Inside a hinge arm, a link 6 mm wide turns on a 4 mm rivet. The arm's inner faces are 13.0 mm apart, and the link has to stay in the middle. One piece on each side of it should do that, so we need 4,000,000 a year.

This hinge's half of the door's weight, 30 N, rests on a second, wider link. Ours is loose along its far pin, so only friction there pushes it sideways against one of the two pieces while it swings through 48 degrees; allow for the full 30 N all the same. Leave 0.2 mm of play in all along the rivet. Assembly is automatic: the piece is pushed in from below along with the link, and the rivet follows through all of them. It sits hidden in a kitchen cabinet and may see some grease. It must cost next to nothing.

The length follows from the gap: (13.0 − 6.0 − 0.2) / 2 = 3.4 mm. A plain sleeve is enough, and it is the same either way round, so the feeder needn't sort it.

It is moulded in acetal, which slides well on steel, doesn't rust and is cheap in these numbers. The bore is 4.2 mm, so the rivet enters easily. An outside diameter of 6.4 mm gives an even wall of 1.1 mm, which moulds without sinks. The end face is about 18 mm², so 30 N presses on it with only 1.7 MPa.

CAD program (OpenSCAD, mm):

```openscad
// Spacer.

$fn = 96;

PLAY = 0.1;
ARM_T = 1.2;
ARM_W = 15.4;
PLATES = 5;
INNER_T = 1.2;
STACK_W = PLATES * INNER_T;
SPACER_D = 6.4;
SPACER_BORE = 4.2;
SPACER_L = (ARM_W - STACK_W) / 2 - ARM_T - PLAY;

module spacer() {
    linear_extrude(height = SPACER_L, center = true)
        difference() {
            circle(d = SPACER_D);
            circle(d = SPACER_BORE);
        }
}

spacer();
```
